A slow spindle, at most 30 rpm, runs in two 6002 ball bearings, 15 x 32 x 9 mm. Both are pressed onto it one after the other, from the same end. Something must hold their inner rings apart, so that the second can be pressed home without loading its balls.

- The facing sides of the bearings are 34 mm apart.
- The spindle's two journals measure 15.01 mm; the piece has to slide over the first to reach its place.
- Inner rings are 20.4 mm across outside; nothing else of the bearings may be touched.
- A separate spacer with a 27 mm bore surrounds the piece and stands still. It is also 34 mm long, lies between the outer rings, and is in place before the second bearing is pressed on.
- Pressing takes up to 2 kN.
- Dry and indoors.
- 200 a year.

Pressing the second bearing against a tube that bears on both inner rings keeps the force out of the balls. So this is a plain tube, 34 mm long, turned from 6061 aluminium.

The 15.1 mm bore passes the 15.01 mm journal with 0.09 mm to spare, yet keeps the tube nearly central. The outside is 19 mm. That stays 0.7 mm inside the inner ring's edge all round, so the tube can't touch an outer ring, and 4 mm clear of the spacer that stands still.

Small chamfers of 0.4 mm on all edges leave a ring of about 62 mm² at each end. At 2 kN it carries 32 MPa, far below what this alloy yields at, so steel would gain nothing.

Length is the dimension to watch. Were the tube shorter than the spacer by more than the bearings' play, the outer rings would meet the spacer first, and the balls would take the pressing force. So pair each tube with a spacer that is no longer than it, and at most 0.05 mm shorter. The two end faces must be parallel, and are best finished in one setting.

The model, in CadQuery:

```python
"""Spindle bush."""

import cadquery as cq

HOUSING_GAP = 34

lead = 0.4
outside, inside = 19, 15.1

bush = (
    cq.Workplane("XY")
    .circle(outside / 2)
    .circle(inside / 2)
    .extrude(HOUSING_GAP)
    .edges("%CIRCLE")
    .chamfer(lead)
)

result = bush
```
